This is the upper half of the bar that a robotic mower pushes against obstacles. Datum: x to the tail from the drive axle, z from the seam, which is also the axis of the struts.
- Three struts, 8 mm across, at y 0 and ±105, with tips at x −233. Each has a collar 12 mm across, from x −207.5 to −204.6, which must be held.
- The bar moves back 12 mm. Hit at one end, it must turn about 3.3° on the struts.
- The lower half takes six 3.9 mm screws from below, at (−231, ±52), (−228, ±150) and (−193, ±224).
- Keep clear, also when pushed in: the strut mount at x −183 within y ±121, the wheels at x −118, and the chin 33 mm above the seam.
- Round each strut, a collar of the mount, 16 mm across, stands forward to x −187.2. Between it and the bar's rear face lie the 1.2 mm lip of a rubber boot and a 1.6 mm washer, through which the spring presses on the bar. They meet the collar at full travel, as the stop.
- Cover the wheels in front, to y ±253 at least.
- 73 N at full travel, and harder blows at 0.6 m/s.
- 10,000 a year.

The bar lives in the sun and takes knocks, so it is moulded in ASA, hollow, with a 2.5 mm wall. The rail is 15 mm high above the seam, with rounded edges toward the obstacle, and a flatter web behind it.

Each strut lies in a half cradle formed by two cross ribs and the rear wall. Its collar is trapped between the rear rib and that wall, so closing the halves fixes the struts without further parts. The cradle is 8.6 mm wide at the rear and 11.2 mm at the tip, to let the bar turn when one end is hit. The collar needs room to tilt too: 2.9 mm thick and 12 mm across, it takes up 3.6 mm at 3.3°. Its pocket is therefore 3.7 mm long; at 3.4 mm, the collar would bind at about 2.5°. As the collar lies in both halves, the lower half's designer is asked to move the rear ribs there 0.3 mm forward, to x −209.3 like these, before the moulds are made.

The web's rear face is at x −202 in the middle, so 7 mm remain before the mount's face at full travel, and 2.8 mm before its collars, which washer and lip fill. At the tips, 20 mm remain before the wheels, or about 11.5 mm when one end is hit.

Six bosses take the screws from below, and the top stays closed. Upswept plates end the bar at y ±253.7. How it stands full-speed blows is to be tested.

CAD program (build123d, mm):

```python
"""Bumper top."""

import math
from build123d import *

CASE = (3.9, 3.1, 4.4, 8)
DRAFT = 0.7
SHUT_OFF = 3  # lean of the edges at which a mould's halves shut on each other
BUMPER_WALL = 2.5
BUMPER_H = 15
WEB_H = 11
BUMPER_ROWS = [(146, -254, -213), (192, -239, -198), (253.5, -192, -155)]
WEB = [(-228, 150), (-214, 190), (-172, 249), (-149, 249), (-189, 184), (-202, 138)]
TICKS, LUG = [0, 52, 104, 152, 194], (16, 20, 16.5)  # a lug stands over each strut
TIP_PLATE, TIP_CRESTS = (-190, -150, 5), {1: (-170, -155, 23), -1: (-187, -151, BUMPER_H)}  # from x, to x and thickness; the upper and lower edge, with their height
STRUT_Y = 105
STRUT_D = 8
STRUT_TIP_X = -233
WEB_X = -202
BUMPER_SCREWS = [(-231, 52), (-228, 150), (-193, 224)]
BUMPER_GATE_Y, GATE_RELIEF = 26, (14, 0.8)  # width and depth of the notch in the lower half's rear wall that clears the upper half's gate


def lean(depth, degrees=1.0):
    return abs(depth) * math.tan(math.radians(degrees))


def mirrored(half):
    """Places (x, y, ...) on the left and then on the right side; as an outline, it runs counter-clockwise."""
    return [(p[0], -p[1], *p[2:]) for p in half] + [tuple(p) for p in half[::-1] if p[1]]


def oblong(length, width, x=0):
    return mirrored([(x - length / 2, width / 2), (x + length / 2, width / 2)])


def inward(points, inset):
    """A counter-clockwise outline, moved inward."""
    moved = []
    for before, here, after in zip(points[-1:] + points[:-1], points, points[1:] + points[:1]):
        a, b = [Vector(p[1] - q[1], q[0] - p[0]).normalized() for p, q in ((before, here), (here, after))]
        moved.append(tuple(Vector(here[0], here[1]) + (a + b) * (inset / (1 + a.dot(b))))[:2])
    return moved


def outline(points, radius, inset=0.0):
    with BuildSketch() as shape:
        Polygon(*inward(points, inset), align=None)
        if radius:
            fillet(shape.vertices(), max(radius - inset, 0.6))
    return shape.sketch


def prism(points, radius, z0, z1, inset=0.0, draft=1.0):
    """An outline at z0 that leans inward toward z1 by its draft."""
    with BuildPart() as body:
        if draft:
            loft([Pos(Z=z) * outline(points, radius, inset + lean(z - z0, draft)) for z in (z0, z1)], ruled=True)
        else:
            extrude(Pos(Z=z0) * outline(points, radius, inset), z1 - z0, dir=(0, 0, 1))
    return body.part


def peg(d, z0, z1, draft=0.0, at=(0, 0)):
    """A boss or hole of diameter d at z0 that narrows toward z1; a negative draft widens it."""
    plane = Plane((at[0], at[1], z0), x_dir=(1, 0, 0), z_dir=(0, 0, z1 - z0))
    if draft:
        return Solid.make_cone(d / 2, d / 2 - lean(z1 - z0, draft), abs(z1 - z0), plane)
    return Solid.make_cylinder(d / 2, abs(z1 - z0), plane)


def pilot(screw, at, mouth, floor):
    return peg(screw[1], mouth, floor, 0.55, at)


def passage(screw, at, z0, z1):
    return peg(screw[2], z0, z1, at=at)


def rib(a, b, tip, root, thickness=1.8, draft=DRAFT):
    """A straight rib from a to b, with its thickness at the tip."""
    side = Vector(a[1] - b[1], b[0] - a[0]).normalized() * (thickness / 2)
    corners = [Vector(*a[:2]) - side, Vector(*b[:2]) - side, Vector(*b[:2]) + side, Vector(*a[:2]) + side]
    return prism([tuple(p)[:2] for p in corners], 0, tip, root, draft=-draft)


def bumper_body(side, inset=0.0):
    """One half of the bar, on the upper (1) or lower (-1) side of z = 0: a round rail in front, a flat web behind."""
    levels = []
    for z, front, rear, tip in ((0, 0, 0, 0), (4.5, 1.2, 0.4, 0.8), (9, 4.5, 1.6, 2.5), (12.5, 9.5, 4, 5), (BUMPER_H, 17, 9, 9)):
        rows = [(y - tip * (y == BUMPER_ROWS[-1][0]), a + front, b - rear) for y, a, b in BUMPER_ROWS]
        half = [(a, y) for y, a, _ in rows] + [(b, y) for y, _, b in rows[::-1]]
        height = z * (1 - inset / BUMPER_H) if z else -bool(inset) * 0.5
        with BuildSketch(Plane.XY.offset(side * height)) as plan:
            Polygon(*inward(mirrored(half), inset * (1 - 0.5 * z / BUMPER_H)), align=None)
            fillet([v for v in plan.vertices() if abs(v.Y) < 200], 50)
            tips = plan.vertices().filter_by(lambda v: abs(v.Y) > 232).sort_by(Axis.X)
            fillet(tips[2:], 4 - 0.6 * inset)
            fillet(tips[:2], 7 - 0.3 * z - 0.6 * inset)
        levels.append(plan.sketch)
    with BuildPart() as web:
        add(prism(mirrored(WEB), 6, -side * bool(inset), side * (WEB_H - inset), inset))
        chamfer(web.faces().sort_by(Axis.Z)[-(side > 0)].edges(), 2.5 - inset / 2)
    with BuildPart() as half:
        loft(levels)
        add(web.part)
        if side > 0:
            add([Pos(Y=y) * prism(oblong(*LUG[:2], WEB_X - LUG[0] / 2), 4, WEB_H - 4, LUG[2] - inset, inset + 0.3, 12) for y in (-STRUT_Y, 0, STRUT_Y)])
    return half.part


def tip_plates(side):
    """The plates that close the bar's ends; the upper ones sweep up toward the tail."""
    (front, rear, thickness), (crest_front, crest_rear, height), end = TIP_PLATE, TIP_CRESTS[side], BUMPER_ROWS[-1][0]
    with BuildPart() as plate:
        for x0, x1, z, width, y in ((front, rear, 0, thickness, end + 0.2), (crest_front, crest_rear, side * height, BUMPER_WALL, end - 0.4)):
            with BuildSketch(Plane.XY.offset(z)), Locations(((x0 + x1) / 2, y - width / 2)):
                RectangleRounded(x1 - x0, width, 1)
        loft()
    return [plate.part, plate.part.mirror(Plane.XZ)]


def strut_cradles():
    """Slots that widen toward the tips of the struts, so that the bar rocks when one end of it is hit."""
    with BuildPart() as cradle:
        for x, play in ((STRUT_TIP_X - 1, 3.2), (WEB_X + 1, 0.6)):
            with BuildSketch(Plane.YZ.offset(x)):
                SlotOverall(STRUT_D + play, STRUT_D + 0.1)
        loft()
    return [Pos(Y=y) * cradle.part for y in (-STRUT_Y, 0, STRUT_Y)]


def gate_relief():
    return Pos(Y=BUMPER_GATE_Y) * prism(oblong(4 * BUMPER_WALL, GATE_RELIEF[0], WEB_X), 0, -GATE_RELIEF[1], 1, draft=-SHUT_OFF)


side = 1

with BuildPart() as room:
    add(bumper_body(side, BUMPER_WALL))
    for y in (-STRUT_Y, 0, STRUT_Y):
        add([rib((x, y - 11), (x, y + 11), -side * 2, side * 20, 2) for x in (WEB_X - BUMPER_WALL - 4.8, STRUT_TIP_X + 4)], mode=Mode.SUBTRACT)  # the rear rib leaves the strut's collar room to tilt
    add([peg(8 if side > 0 else 13, -side * 2, side * 20, -DRAFT, p) for p in mirrored(BUMPER_SCREWS)], mode=Mode.SUBTRACT)
with BuildPart() as ticks:
    with Locations([(-245, y, side * 9) for y in {*TICKS, *(-y for y in TICKS)}]):
        Box(30, 2, 14)
    add(bumper_body(side, 0.9), mode=Mode.SUBTRACT)
with BuildPart() as half:
    add([bumper_body(side), *tip_plates(side)])
    add(room.part, mode=Mode.SUBTRACT)
    add(strut_cradles(), mode=Mode.SUBTRACT)
    if side > 0:
        add([ticks.part, *(pilot(CASE, p, 0, BUMPER_H - BUMPER_WALL - 0.5) for p in mirrored(BUMPER_SCREWS))], mode=Mode.SUBTRACT)
    else:
        add([hole for p in mirrored(BUMPER_SCREWS) for hole in (passage(CASE, p, 0, -4), peg(8.4, -BUMPER_WALL, -20, -1, p))], mode=Mode.SUBTRACT)
        add(gate_relief(), mode=Mode.SUBTRACT)

result = half.part
```
